Two of these beams carry the lid of a laminating chamber on four hydraulic cylinders, each pushing with up to 31 kN and lifting 200 mm. From the beam's middle, it lies on a rib flange 220 wide and on two lid sides whose outer faces lie at x = ±1,425; the cylinders' rods, with collars of 58 under the beam, necks of 28 through it and guide shoes 190 wide screwed on 25.5 above the collars, stand at x = ±1,585, and column faces at x = ±1,635 limit its length. The lid's middle lies 3,112.5 to one side and the lid warms from 20 to 180 °C while the cylinders stay put; for service the open lid must rest on lock screws of 30, whose noses reach in to x = ±1,603, 40 beside the beam's centre line, and 720 beams are needed a year.

The rods stand still while the lid grows, so the beam must carry without holding them sideways. Each rod is 3,493 from the lid's middle, and 3,493 x 12e-6 x 160 = 6.7 mm of growth. The necks therefore pass through slots 36 x 50 that point to that middle, which leave 11 each way along the growth, and the beam simply rests on the collars. The guide shoes leave only 0.5 over a plate of 25, and rolled plate may come 1 thicker, which they would clamp. Each tip is therefore milled on top to 24 thick, from x = ±1,540 outward, which leaves 1.5 for paint and for the arm's slope under load.

It is S355 plate, 25 thick, laser-cut, milled at the tips, and painted after welding. Each arm overhangs the lid side by 160 and is 320 wide there: 31,000 x 160 / (320 x 25² / 6) = 149 MPa. Between the arms the beam is only 180 wide, which leaves 20 of the rib's flange on each side for the weld.

The tips end at 1,627. They so overlap the lock screws by 24, yet stay 8 from the columns, of which heating takes about 3.

The part in FreeCAD (millimetres):

```python
"""Lift beam. Lies on an end rib; each arm floats on a cylinder's collar, by a slot that points to the lid's middle, and stands over a lock screw when open."""

import math
import FreeCAD as App
import Part
from FreeCAD import Vector

BODY_W = 3650
BAY = 1245  # pitch of feet, roof ties and lid ribs
SKIN_X = BODY_W / 2
FRAME_X = SKIN_X - 50  # outer face of sills and columns
COLUMN = 140
BED_X = FRAME_X - COLUMN
LIFT_Y = 2.5 * BAY  # outer columns and lift cylinders
BED_BEAM_W = 100
LIFT_X = BED_X - BED_BEAM_W / 2
LID_SIDE_X = 1400
LIFT_BEAM_T = 25
LIFT_BEAM_X = BED_X - 8
TIP_X = 1540  # from here outward the top is milled, so that the guide shoes can't clamp a thick plate
TIP_T = 24
ROD_SLOT_W = 36
ROD_SLOT_L = 50
SHOE_W = 190
ARM_W = 320


def span(size, middle=0):
    return middle - size / 2, middle + size / 2


def slot(length, width, height):
    r = width / 2
    c = length / 2 - r
    edges = [
        Part.LineSegment(Vector(-c, -r, 0), Vector(c, -r, 0)).toShape(),
        Part.Arc(Vector(c, -r, 0), Vector(c + r, 0, 0), Vector(c, r, 0)).toShape(),
        Part.LineSegment(Vector(c, r, 0), Vector(-c, r, 0)).toShape(),
        Part.Arc(Vector(-c, r, 0), Vector(-c - r, 0, 0), Vector(-c, -r, 0)).toShape(),
    ]
    return Part.Face(Part.Wire(edges)).extrude(Vector(0, 0, height))


arm = [(LID_SIDE_X - 400, 90), (LID_SIDE_X - 150, ARM_W / 2), (LID_SIDE_X + 50, ARM_W / 2), (LIFT_BEAM_X, SHOE_W / 2)]
half = arm + [(x, -y) for x, y in arm[::-1]]
outline = [Vector(x, y, 0) for x, y in half + [(-x, -y) for x, y in half]]
beam = Part.Face(Part.makePolygon(outline + outline[:1])).extrude(Vector(0, 0, LIFT_BEAM_T))
beam = beam.makeFillet(20, [e for e in beam.Edges if e.BoundBox.ZLength > LIFT_BEAM_T / 2])
for x in span(2 * LIFT_X):
    rod_slot = slot(ROD_SLOT_L, ROD_SLOT_W, LIFT_BEAM_T)
    rod_slot.rotate(Vector(0, 0, 0), Vector(0, 0, 1), math.degrees(math.atan2(LIFT_Y, x)))
    rod_slot.translate(Vector(x, 0, 0))
    beam = beam.cut(rod_slot)
for x in (TIP_X, -TIP_X - ARM_W):  # milled tips
    beam = beam.cut(Part.makeBox(ARM_W, ARM_W, LIFT_BEAM_T, Vector(x, -ARM_W / 2, TIP_T)))

result = beam
Part.show(result)
```
